- Seals a plastic lid on a robot joint's housing against dust and splashes (IP54).
- It lies on a flat, sloping rim: an elliptical band 121.6 x 115 mm outside and 115.3 x 109 mm inside. The casting's draft sets the inner ellipse 0.35 mm toward the rim's high end.
- With the lid screwed down, 1.35 mm is left between rim and lid.
- The lid's skirt surrounds the rim closely. Wires and a circuit board lie just inside it.
- Four M3 screws at only 0.4 N·m hold the lid, which is thin and bends easily.
- It is lifted off and refitted at service; indoor temperatures.
- 12,000 a year.

The lid is weak and its screws are barely tightened, so the seal must give way easily. Solid rubber would bow the lid between its screws. Closed-cell sponge yields at a light pressure and, unlike open foam, doesn't soak up water.

The sheet is 2 mm thick and is squeezed to 1.35 mm, by a third. That takes up the unevenness of a cast rim and a moulded lid.

The band follows the rim's ellipse and is about 2.9 mm wide. It stops 0.2 mm short of the rim's outer edge at the ends of the long axis, so it doesn't catch the skirt. Its inner edge lies 0.1 mm inside the land at the sides and 0.44 mm at the low end, and overhangs it by 0.25 mm at the high end, which is too little to get among the wires. A flat shape in soft sheet needs only a steel-rule die.

The model, in build123d:

```python
"""Large gasket."""

import math
from dataclasses import dataclass
from build123d import *

@dataclass(frozen=True)
class Joint:
    """One size of module. It turns about z, with the lid at +z, the output at -z and the side port along +x."""
    name: str
    r: float  # barrel
    end_r: float  # its chamfered output end
    wall: float
    out: float  # middle of the flat ring at the output
    port: float  # middle of the flat ring at the side port
    ring_r: float
    ring_w: float
    rim: float  # the lid's sloping seat, on the axis
    slope: float
    lid_top: float
    lid_corner: float
    lid_wall: float
    lid_screw: float
    pillar_r: float
    pillar_angles: tuple
    pillars: tuple  # lengths under and over the drive board
    window: tuple  # wire way into the side port: width, from z, to z
    thread: float  # of the gear's screws
    gear_r: float
    gear_seat: float
    gear_screws: tuple  # radius, count, length
    gear_flange: tuple  # thickness of the hat's brim and of the bearing's outer ring
    roller_r: float
    tooth_r: float
    spline: tuple  # circular spline: radius, from z, to z
    out_screws: tuple  # radius, count, length
    flange_t: float
    cam: tuple  # wave generator's hub: bore radius, radius of its ground seal track
    nut: tuple  # the cam's ring nut: pitch, thickness
    flats: tuple  # on the motor shaft, from its axis: for the cam, for the friction washers
    shaft_r: float
    tube_r: float
    bearing: tuple  # outer radius, width, z of the front one
    snap_ring: tuple  # over the front bearing: groove radius, thickness, width
    tube_bearing: tuple  # outer radius, width
    seal: tuple  # outer radius, width
    tube_seal: tuple  # outer radius, width
    hub: tuple  # the housing's bearing hub: radius, lower end, upper end
    stator: tuple  # outer radius, inner radius, stack length, end winding
    rotor_bore_r: float
    brake_r: float  # the star wheel's seat
    star: tuple  # root radius, tip radius, arms
    clutch: tuple  # friction washers' outer radius, spring's free length and force
    circlip: tuple  # DIN 471: groove radius, thickness, width at the back, lug, plier hole
    solenoid: tuple  # radius, angle
    coil: tuple  # the solenoid's diameter, height and nose thread
    pin_d: float
    encoder_r: float
    spacer: float
    lead_angle: float
    reader_angle: float

    end = property(lambda j: -j.out + j.ring_w / 2 + WEAR_RING_GAP)
    nut_z = property(lambda j: j.spline[1] + 1.5 + j.tube_seal[1])
    nut_top = property(lambda j: j.nut_z + j.nut[1])
    nut_r = property(lambda j: j.tube_seal[0] - 1)
    snap_z = property(lambda j: j.bearing[2] + j.bearing[1])
    web = property(lambda j: STACK_Z - j.stator[3] - 1.2)
    sleeve_r = property(lambda j: j.stator[0] + j.wall)
    star_z = property(lambda j: STACK_Z + j.stator[2] + j.stator[3] + 0.7)
    clutch_z = property(lambda j: STACK_Z + j.stator[2] + 0.2)
    clutch_h = property(lambda j: j.star_z - j.clutch_z - 2 * WASHER_T)
    clip_z = property(lambda j: j.star_z + STAR_T + WASHER_T)
    plate_z = property(lambda j: j.star_z + 6.3)
    plate_top = property(lambda j: j.plate_z + PLATE_T)
    plate_r = property(lambda j: j.r - j.wall - 1.2)
    rear_z = property(lambda j: j.clip_z + j.circlip[1] + CLIP_LAND)
    hub_top = property(lambda j: j.rear_z + j.bearing[1] + WAVE_T + 1)
    reader_z = property(lambda j: j.plate_top + j.spacer)
    motor_ring_z = property(lambda j: j.reader_z - READ_GAP - ENCODER_T)
    tube_bearing_z = property(lambda j: j.reader_z - READ_GAP - j.tube_bearing[1])
    shaft_top = property(lambda j: j.tube_bearing_z - 0.2)
    spigot_r = property(lambda j: j.tube_r + 2)
    output_ring_z = property(lambda j: j.reader_z + READER_T + READ_GAP)
    board_z = property(lambda j: j.plate_top + j.pillars[0])
    board_r = property(lambda j: j.r - j.wall - 0.8)
    pillar_top = property(lambda j: j.board_z + BOARD_T + j.pillars[1])
    wire_r = property(lambda j: (j.sleeve_r + j.board_r) / 2)
    eye_r = property(lambda j: j.wire_r - PORT_NOTCH + CLIP_EYE)


LARGE = Joint(
    "Large", r=57.5, end_r=57, wall=3, out=66, port=71.8, ring_r=56, ring_w=12, rim=40.5, slope=19,
    lid_top=70, lid_corner=11, lid_wall=2.5, lid_screw=12, pillar_r=49.5, pillar_angles=(45, 135, 225, 315),
    pillars=(20, 16), window=(22, -9, 33),
    thread=4, gear_r=55, gear_seat=-22, gear_screws=(51, 12, 25), gear_flange=(3, 14), roller_r=43, tooth_r=32,  # size 25
    spline=(42, -53, -42), out_screws=(36.5, 16, 25), flange_t=6, cam=(13.5, 17.5), nut=(1, 4.5), flats=(12.7, 16.3),
    shaft_r=15, tube_r=10, bearing=(21, 7, -25), snap_ring=(21.6, 1.5, 2.3), tube_bearing=(13.5, 4),
    seal=(21, 4), tube_seal=(17.5, 5), hub=(24.5, -30.5, -14.5), coil=(16, 16, 10), pin_d=5,
    stator=(42.5, 30, 18, 5), rotor_bore_r=20, brake_r=17.5, star=(31, 39, 6), clutch=(22.5, 7.4, 125),
    circlip=(16.5, 1.5, 3.9, 5.6, 2.5), solenoid=(36.5, 180), encoder_r=27.5, spacer=11, lead_angle=90, reader_angle=270)
GASKET_T = 2
WEAR_RING_GAP = 1.2
STACK_Z = -12
STAR_T = 1.52
WASHER_T = 0.46
WAVE_T = 1
CLIP_LAND = 1.5
PLATE_T = 4
ENCODER_T, READ_GAP, READER_T, BOARD_T = 2.5, 1.4, 1, 1.6
PORT_NOTCH = 4.5
CLIP_EYE = 3.5
CUT = Mode.SUBTRACT
j = LARGE

stretch = 1 / math.cos(math.radians(j.slope))
with BuildPart() as part:
    with BuildSketch():
        Ellipse(j.r * stretch - 0.2, j.r)
        Ellipse((j.r - j.wall) * stretch + 0.1, j.r - j.wall + 0.1, mode=CUT)
    extrude(amount=GASKET_T)

result = part.part
```
